- Ten of these fixed discs alternate with ten rotor discs in an oiled clamp. An air piston squeezes them to hold a rotary table's axis against 500 N m, so each disc takes 50 N m.
- The disc must hold without rotational play, yet move up to 1.0 mm endways and spring back.
- Casting: 150 mm bore. Eight M5 screws on a 140 mm circle hold the pack, 4.5 degrees either side of 40, 140, 220 and 320 degrees.
- Spacers 0.6 mm thick separate the fixed discs at these screws. Elsewhere the spacers stay outside 142 mm diameter.
- Rotor discs: 130 mm outside and 0.5 mm thick, with flexing slots inside radius 50.3 mm. They need 0.05 mm free on each face.
- The piston presses between radius 57.5 and 62 mm.
- Yearly need: 6,000.

A splined disc would slide easily but rattle by its play. This one is screwed fast at four lugs and flexes instead.

A 1 mm slot runs 36 degrees either way behind each lug. It leaves a strap 3.6 mm wide, with about 32 mm free on each side of the lug. At 1.0 mm of travel the strap bends to 3 × 206,000 × 0.5 × 1.0 / 32² = 300 MPa, which suits spring steel.

Torque pulls along the straps: 50 N m / 0.068 m / 4 = 184 N per lug. Even if one side of the strap takes it all, that is 184 / (3.6 × 0.5) = 102 MPa of tension. That side is curved and bows 32² / (8 × 68.2) = 1.9 mm, so the pull also bends it in its plane. With both ends held, this adds 184 × 2/3 × 1.9 / (0.5 × 3.6² / 6) = 216 MPa. Together with the 300 MPa from travel, the strap sees about 620 MPa at its ends, and hardened spring strip yields above 1,000 MPa.

The 110 mm bore gives a friction band from radius 55 to 65 mm, which covers the piston's pressing face. The lugs are 21 mm wide to surround two screw holes, and end at 149 mm diameter inside the casting. Between them the 140 mm rim clears the spacers by 1 mm.

The disc is laser cut from hardened 0.5 mm strip, so no later hardening can warp it.

The part in build123d (millimetres):

```python
"""Stator disc."""

import math
from collections import namedtuple
from build123d import *

Holes = namedtuple("Holes", "plane points d depth kind sink", defaults=("drill", (0, 0)))


def polar(r, angles):
    return [(r * math.cos(math.radians(a)), r * math.sin(math.radians(a))) for a in angles]


def top(z):
    return Plane.XY.offset(z)


CLAMP_SEAT = 23
DISC = 0.5
PACK_FROM = 28
STATOR_DISC = (149, 110)
STRAP_D = 140
LUGS, LUG = (40, 140, 220, 320), (66.4, 21)  # their angles; inner radius and width
STATOR_SLOTS = (65.9, LUGS, 72, 1)
STATOR_TAPS = Holes(top(CLAMP_SEAT), polar(STRAP_D / 2, [a + b for a in LUGS for b in (-4.5, 4.5)]), 5, 12.5, "tap")
STATOR_HOLES = Holes(top(PACK_FROM), STATOR_TAPS.points, 5.5, PACK_FROM - CLAMP_SEAT)


def punch(points, d):
    with Locations(*points):
        Circle(d / 2, mode=Mode.SUBTRACT)


def arc_slots(r, angles, span, width):
    for a in angles:
        SlotArc(Edge.make_circle(r, start_angle=a - span / 2, end_angle=a + span / 2), width, mode=Mode.SUBTRACT)


def lugs():
    with Locations(*[Rot(0, 0, a) * Pos(LUG[0], 0) for a in LUGS]):
        Rectangle(20, LUG[1], align=(Align.MIN, Align.CENTER))
    Circle(STATOR_DISC[0] / 2, mode=Mode.INTERSECT)
    punch(STATOR_HOLES.points, STATOR_HOLES.d)


with BuildPart() as disc:
    with BuildSketch():
        Circle(STRAP_D / 2)
        lugs()
        punch([(0, 0)], STATOR_DISC[1])
        arc_slots(*STATOR_SLOTS)
    extrude(amount=DISC)

result = disc.part
```
